We need a plate behind each swinging arm of a wheelchair. It is fixed to the arm's pivot pin and holds what must not turn with the arm. Datum: the pivot axis and the plate's outer face; angles run up from straight ahead.

- The pivot pin, of stainless steel 304, offers a 35 mm seat, 8.5 mm long, in front of a 40 mm collar. The arm's hub, 72 mm across, turns 2 mm off the plate's outer face.
- A stop pin with a 14 mm shank sits at radius 70, −10°. The arm pushes it with 1,700 N, 15 mm outside the plate.
- A plastic shroud lies on the outer face, with M5 screws at radius 108, at −10°, 55° and 120°.
- A latch catch, 8 mm thick, lies on the inner face along the 40° line, from radius 85 outward. Its edges lie 10 mm below that line and, beside the 55° screw, 27 mm above it. It brings 870 N, square to that line, at radius 203.
- Cable clips with M4 screws sit 48 behind and 78 above the axis, and 95 straight above it.

The tyre runs 13 mm behind the outer face. Same plate left and right, 1,000 a year, damp.

All the interfaces lie in one plane, so a flat laser-cut plate does the job and serves both sides. It is S235, because pivot pin, stop pin and catch are all welded to it. The pivot pin is stainless, so its weld takes 309L filler. Against the damp, the plate is powder coated after welding, with the threads and the pin's journal masked.

Thickness is 8 mm. That nearly fills the pin's seat, gives M5 screws up to 1.6 diameters of thread without nuts, and leaves 5 mm to the tyre.

The catch is the heavier load on the hub weld: 870 N × 203 mm = 177 N m. The weld goes round the 40 mm collar on the inner face; on the outer face the seat stands out by only 0.5 mm, and a bead would foul the arm's hub. Around the collar that makes 8,850 N over 126 mm of weld, or 70 N per mm, about 23 MPa in a 3 mm throat.

The outline follows the fixing points, out to about 125 mm, with corners rounded to 14 and 22 mm. A four-sided window lightens the area between hub and rim. It stops short of radius 85 along the 40° line, so the catch has solid plate under its root. The catch's upper edge crosses the back of the 55° screw hole, and a bead there would fill the thread: weld the catch only at its root, along its lower edge and along the plate's rim. The stop pin's hole is 14.2 mm, which lets the pin be welded on both faces.

The part in CadQuery (millimetres):

```python
"""Stop plate."""

import math
import cadquery as cq

LAMP_ANGLE = 137
STOP_T = 8
STOP_R = 70
STOP_ANGLE = -10
SHROUD_SCREWS = [(108, a) for a in (-10, 55, 120)]
PLATE_CLIPS = [((-48, 78), LAMP_ANGLE), ((0, 95), 0)]  # on the stop plate: the place, and the way that the lead runs


def polar(r, angle, about=(0, 0)):
    return about[0] + r * math.cos(math.radians(angle)), about[1] + r * math.sin(math.radians(angle))


def outline(corners, t):
    """A plate, t thick, through corners (x, y, radius)."""
    body = cq.Workplane("XY").polyline([c[:2] for c in corners]).close().extrude(t)
    for x, y, r in corners:
        body = body.edges("|Z").edges(cq.selectors.NearestToPointSelector((x, y, t / 2))).fillet(r)
    return body


STOP_SEAT_D = 35

plate = outline([(*polar(32, 232), 22), (*polar(132, -22), 14), (*polar(126, 38), 14), (*polar(126, 60), 14), (*polar(132, 130), 14)], STOP_T)
window = outline([(*polar(40, 75), 8), (*polar(74, 30), 8), (*polar(90, 70), 8), (*polar(92, 112), 8)], STOP_T)

result = (
    plate.cut(window)
    .pushPoints([(0, 0)]).circle((STOP_SEAT_D + 0.3) / 2).cutBlind(STOP_T)
    .pushPoints([polar(STOP_R, STOP_ANGLE)]).circle(14.2 / 2).cutBlind(STOP_T)
    .pushPoints([polar(*p) for p in SHROUD_SCREWS]).circle(5 / 2).cutBlind(STOP_T)
    .pushPoints([at for at, _ in PLATE_CLIPS]).circle(4 / 2).cutBlind(STOP_T)
)
```
